Two parallel cylinders move one press ram, and a position sensor follows it. The yoke ties their three rods together. Its datum is the force rod's axis and the yoke's rear face.

- Force rod, at the datum: a 48 mm spigot ahead of a shoulder. The nut's thread starts 29 mm ahead of the shoulder.
- Fast rod, 135 mm above: a 12.7 mm rod with an M8 stub reaching 43 mm forward. Washer and lock nut take 10.8 mm of it.
- Sensor rod, 66 mm left and 115 mm up: an M5 stud 15 mm long, entering 10 mm deep from behind. A lock nut 2.5 mm thick sits on the rest.
- The fast rod pushes with 3.96 kN in service and up to 8.1 kN in a hard stop.
- The rods must not bind over a 305 mm stroke.
- Indoor air with some oil; 60 a year.

The two studs leave little choice of thickness: more than 29 mm for the large nut to clamp, less than about 32 mm for the small one to fit. I take 30 mm and mill the yoke from C45 plate, then plate it. The rear face and all three holes are cut in one set-up: the shoulders of the force rod and the fast rod clamp against that face, so it must be square to the large bore to keep the rods parallel.

The hard stop bends the arm. Just above the large bore, at 24 mm height, it is 76 mm wide and sees 8.1 kN x 111 mm, which is 79 MPa. At the bore's centre only 24 mm of width is left, but nut and shoulder pass the moment into the rod on both sides of it. With half the moment there, the stress is about 150 MPa.

The outline is 72 mm wide at the foot and widens upwards, because one edge leans out to the sensor. The large bore fits the spigot closely. The fast rod's hole is 8.5 mm for an 8 mm stub, so that rod can find its own line before its nut is tightened. The sensor's M5 thread is 12 mm deep.

The part in build123d (millimetres):

```python
"""Yoke. The origin lies on the force rod's axis in the front face; Y points rearward, so the brief's datum face is at y = 30. Z points up, and left is -X."""

import math
from collections import namedtuple
from build123d import *

FORCE_Z = 196
UPPER_Z = 331  # height of the fast rod's axis, as FORCE_Z is of the force rod's
RISE = UPPER_Z - FORCE_Z
SENSOR_X, SENSOR_DZ = -66, -20  # from the fast axis
EDGE = 0.8  # chamfer round the faces of blocks
CORNER = 2
ROD_END_D = 48
YOKE_T, YOKE_HALF = 30, 36
FAST_STUB = 8
COARSE = {4: 0.7, 5: 0.8, 6: 1, 8: 1.25, 10: 1.5, 12: 1.75, 16: 2, 20: 2.5}
POINT = math.tan(math.radians(20))
TAPER = math.radians(15)  # of a conical step in a hole; the yoke has none
BACK = (0, 1, 0)
FORWARD = (0, -1, 0)
RIGHT = (1, 0, 0)
UP = (0, 0, 1)
Step = namedtuple("Step", "kind d depth pitch point", defaults=[0, POINT])
Hole = namedtuple("Hole", "way places steps")


def drilled(d, depth, point=POINT):
    return [Step("drill", d, depth, point=point)]


def bored(d, depth):
    return [Step("bore", d, depth)]


def tapped(d, depth, pitch=0, through=0):
    pitch = pitch or COARSE[d]
    return [Step("tap", d, depth, pitch), Step("drill", math.ceil(round((d - pitch) * 10, 3)) / 10, max(through + 1, depth + math.ceil(2 * pitch)))]


def put(at, way=BACK, turn=0):
    """The place of a piece whose own Z points along way."""
    across = BACK if abs(Vector(way).X) > 0.99 else Vector(way).cross(Vector(UP)) if Vector(way).X else RIGHT
    return Location(Plane(at, across, way)) * Rot(0, 0, turn)


def lead_in(step, at_mouth=True):
    if step.kind in ("bore", "edge") and step.d >= 30:
        return 1
    return 0.5 if at_mouth and step.kind in ("tap", "ream", "bore") else 0


def hole_section(steps):
    """Diameters and depths of a stepped hole, from its mouth down."""
    steps = sorted(steps, key=lambda s: -s.d)
    points, floor = [], 0
    for step, after in zip(steps, steps[1:] + [Step("end", 0, 0)]):
        if step.kind == "cone":
            points.append((step.d, floor))
            floor += (step.d - after.d) / 2 / math.tan(TAPER)
            continue
        lead = lead_in(step, not points)
        points += [(step.d + 2 * lead, floor), (step.d, floor + lead), (step.d, step.depth)]
        floor = step.depth + (step.kind == "drill") * (step.d - after.d) / 2 * step.point
    return points + [(0, floor)]


def section(points, closed=False):
    """Half a lengthwise section from (diameter, z), closed on itself or along the axis."""
    points = list(points) if closed else [(0, points[0][1]), *points, (0, points[-1][1])]
    points = [p for p, q in zip(points, points[1:] + points[:1]) if math.dist(p, q) > 1e-6]
    return Face(Wire.make_polygon([(d / 2, 0, z) for d, z in points]))


def drill(holes):
    """Cuts a table of holes into the part being built."""
    for hole in holes.values():
        cutter = Solid.revolve(section(hole_section(hole.steps)), 360, Axis.Z)
        add([cutter.moved(put(p, hole.way)) for p in hole.places], mode=Mode.SUBTRACT)


def outline(points, radius=CORNER):
    """A flat shape from corners (u, v) or (u, v, radius)."""
    with BuildSketch() as sketch:
        Polygon(*[p[:2] for p in points], align=None)
        for u, v, r in [(*p, radius)[:3] for p in points]:
            if r:
                fillet(sketch.vertices().sort_by_distance((u, v, 0))[0], r)
    return sketch.sketch


def prism(shape, y0, y1, edge=0, mode=Mode.ADD):
    """Extrudes a flat shape, drawn in X and Z, from y0 to y1; edge chamfers both ends, or (front, rear)."""
    with BuildPart() as body:
        extrude(shape.moved(Location(Plane.XZ.offset(-y0))), y1 - y0, dir=BACK)
        for end, size in zip((0, -1), edge if isinstance(edge, tuple) else (edge, edge)):
            if size:
                chamfer(body.faces().sort_by(Axis.Y)[end].outer_wire().edges(), size)
    add(body.part, mode=mode)


YOKE_OUTLINE = outline([(-YOKE_HALF, -YOKE_HALF, 24), (YOKE_HALF, -YOKE_HALF, 24), (YOKE_HALF, 0, 60), (13, RISE + 17, 13), (SENSOR_X - 9, RISE + SENSOR_DZ + 6, 3), (-YOKE_HALF, 0, 60)])
YOKE_HOLES = {
    "force rod": Hole(FORWARD, [(0, YOKE_T, 0)], bored(ROD_END_D, YOKE_T + 0.5)),
    "fast rod": Hole(FORWARD, [(0, YOKE_T, RISE)], drilled(FAST_STUB + 0.5, YOKE_T + 1)),
    "sensor rod": Hole(FORWARD, [(SENSOR_X, YOKE_T, RISE + SENSOR_DZ)], tapped(5, 12)),
}

with BuildPart() as yoke:
    prism(YOKE_OUTLINE, 0, YOKE_T, EDGE)
    drill(YOKE_HOLES)

result = yoke.part
```
